Two toothed belts in a robot's wrist run on fixed centres and are tightened by a roller, which is simply a 15 x 32 x 9 mm ball bearing; this part carries the bearing and lets a fitter set it. For one belt the support is a flat face with one M4 thread; for the other it is the end of a post 10 mm across, which stands round the screw and has its M4 thread 17 mm further down. The middle of the belt runs 10 mm above that face or post, and the roller must be adjustable by at least 7 mm across the belt and then stay put under a push of up to 30 N. Below the bearing only its inner ring, up to 20.4 mm across, may be touched. The space is covered and dry, and 2,000 are needed a year.

A slotted slide would need a guide and more room, whereas a round piece with its screw off centre adjusts by turning and locks with the same screw. I put the M4 hole 4 mm from the middle, which moves the roller 8 mm in all. More throw isn't to be had: between the 4.5 mm hole and the bearing seat there is only 1.2 mm of wall left.

A 3 mm hole on the opposite side takes a pin, with which the fitter turns the piece against the belt while tightening the screw.

The foot is 18 mm across, so it bears on the inner ring alone. It is 5.5 mm high, which puts the middle of the 9 mm bearing at 10 mm. The seat is 14.97 mm, leaving 0.03 mm for retaining compound. With 30 N to carry, C45 turned from bar is ample, and both holes are drilled in a simple jig.

The model, in OpenSCAD:

```openscad
// Eccentric.

$fn = 96;
eps = 0.01;

CLEAR = 4.5;  // M4, ISO 273
BOND = 0.03;  // play for retaining compound

ROLLER = [15, 32, 9];  // 6002: bore, outside diameter, width
ROLLER_THROW = 4;
ROLLER_Z = 5.5;

PIN = 3;
EDGE = 0.3;
FLANGE = 18;
SEAT = ROLLER[0] - BOND;
HEIGHT = ROLLER_Z + ROLLER[2];

module turned() {
    rotate_extrude()
        polygon([
            [0, 0],
            [FLANGE / 2 - EDGE, 0],
            [FLANGE / 2, EDGE],
            [FLANGE / 2, ROLLER_Z - EDGE],
            [FLANGE / 2 - EDGE, ROLLER_Z],
            [SEAT / 2, ROLLER_Z],
            [SEAT / 2, HEIGHT - EDGE],
            [SEAT / 2 - EDGE, HEIGHT],
            [0, HEIGHT]
        ]);
}

module hole(x, d) {
    translate([x, 0, -eps])
        cylinder(d = d, h = HEIGHT + 2 * eps);
}

difference() {
    turned();
    // for the screw, and for the pin that turns it
    hole(-ROLLER_THROW, CLEAR);
    hole(ROLLER_THROW, PIN);
}
```
